A milling fixture's body swings from 0 to 90 degrees beside a fixed iron quadrant. This part shows the angle.

- It lies on the quadrant's edge, 12.7 wide: an arc of 42.5 radius about the hinge, running straight down below hinge height. The hinge is 22 above the machine's table, and the arc ends 88 degrees above the hinge's level.
- An index line on the body moves just outside it, along the side nearest the body. It points 10 degrees below the hinge's level at zero tilt and rises from there.
- Two rivets, 3 mm with 5.2 heads, sit 5.5 above the machine's table and 70 degrees up the arc, 0.8 off the edge's middle, away from the body.
- Read to 1 degree; zero adjustable at assembly.
- Oil and chips; 2,000 a year.

A separate strip can be marked flat and set to zero on the finished fixture, which lines cut in the iron could not. Aluminium 5052 sheet, 0.76 thick, is laser cut and engraved, then rolled to the 42.5 radius with a straight tail.

The strip is 11.5 wide, so it stays within the 12.7 edge. It has 91 lines, from 10 degrees below the hinge's level to 80 above, because the index starts low. They are 0.75 mm apart and 1.5, 2.5 or 3.5 long for single, fifth and tenth degrees. All start at the side nearest the index. Without figures, the angle would have to be counted off in tens and would be easily misread by 10 degrees. So figures 2 mm high are engraved 0.5 mm past the ends of the tenth-degree lines, from 0 at the lowest line to 90 at the highest; 80 is left out, as a rivet head covers its place. They are made of straight strokes as wide as the lines, and stand upright with the body on the right.

The longest lines end 0.45 mm short of the rivet heads. The holes are 3.5 for 3 mm rivets, so the strip slides 0.25 mm each way, about a third of a degree, before it is riveted.

The model, in build123d:

```python
"""Tilt scale. The origin is on the hinge's axis, midway across the strip's width; x points to the straight tail, y up and z away from the body."""

from math import cos, radians, sin, tan
from build123d import *

PIVOT_Z = 22
TILT = 90
QUAD_R = 42.5
SCALE_W, SCALE_T, SCALE_FOOT, SCALE_END, SCALE_ZERO = 11.5, 0.76, 1.5, 86, -10
SCALE_TICKS, SCALE_LINE, SCALE_DEEP = (1.5, 2.5, 3.5), 0.15, 0.3  # at 1, 5 and 10 degrees
FIGURE_W, FIGURE_H, FIGURE_GAP = 1.1, 2, 0.5
STROKES = {"a": (0, 1), "b": (-1, 0.5), "c": (-1, -0.5), "d": (0, -1), "e": (1, -0.5), "f": (1, 0.5), "g": (0, 0)}  # middles, to the left and up
FIGURES = ["abcdef", "bc", "abdeg", "abcdg", "bcfg", "acdfg", "acdefg", "abc", "abcdefg", "abcdfg"]  # strokes of 0 to 9
SCALE_HOLE = 3.5
RIVET_Z = 5.5
RIVET_ANGLE = 70
RIVET_OFF = -0.8


def polar(radius, angle):
    return radius * cos(radians(angle)), radius * sin(radians(angle))


def radial(angle, radius, z):
    """A plane that looks outward from the z axis."""
    return Plane((*polar(radius, angle), z), x_dir=(*polar(1, angle + 90), 0), z_dir=(*polar(1, angle), 0))


def scale_ticks():
    """Angle and length of each degree's line."""
    return [(SCALE_ZERO + i, SCALE_TICKS[(i % 5 == 0) + (i % 10 == 0)]) for i in range(TILT + 1)]


def figure(digit):
    """The strokes of one figure, upright when seen from outside with the body on the right."""
    w, h = (FIGURE_W - SCALE_LINE) / 2, (FIGURE_H - SCALE_LINE) / 2
    return [Pos(0, up * h, left * w) * Box(2 * SCALE_DEEP, abs(left) * h + SCALE_LINE, (1 - abs(left)) * 2 * w + SCALE_LINE, mode=Mode.PRIVATE)
            for left, up in [STROKES[name] for name in FIGURES[int(digit)]]]


outer = QUAD_R + SCALE_T
with BuildPart() as strip:
    with BuildSketch():
        with BuildLine():
            Line((QUAD_R + SCALE_T / 2, SCALE_FOOT - PIVOT_Z), (QUAD_R + SCALE_T / 2, 0))
            CenterArc((0, 0), QUAD_R + SCALE_T / 2, 0, SCALE_END)
        trace(line_width=SCALE_T)
    extrude(amount=SCALE_W / 2, both=True)
    seats = [Plane((outer, RIVET_Z - PIVOT_Z, -RIVET_OFF), z_dir=(1, 0, 0)), radial(RIVET_ANGLE, outer, -RIVET_OFF)]
    with Locations(*seats):
        Cylinder(SCALE_HOLE / 2, 3 * SCALE_T, mode=Mode.SUBTRACT)
    lines = []
    for angle, length in scale_ticks():
        place = Rot(0, 0, angle) * Pos(outer, 0) if angle >= 0 else Pos(outer, outer * tan(radians(angle)))
        lines.append(place * Pos(0, 0, -SCALE_W / 2) * Box(2 * SCALE_DEEP, SCALE_LINE, 2 * length, mode=Mode.PRIVATE))
        if length == SCALE_TICKS[2] and angle != RIVET_ANGLE:  # a rivet's head covers the place of 80
            for i, digit in enumerate(reversed(str(angle - SCALE_ZERO))):  # the last figure is next to the line
                middle = length - SCALE_W / 2 + (i + 1) * (FIGURE_GAP + FIGURE_W) - FIGURE_W / 2
                lines += [place * Pos(0, 0, middle) * stroke for stroke in figure(digit)]
    add(lines, mode=Mode.SUBTRACT)

result = strip.part
```
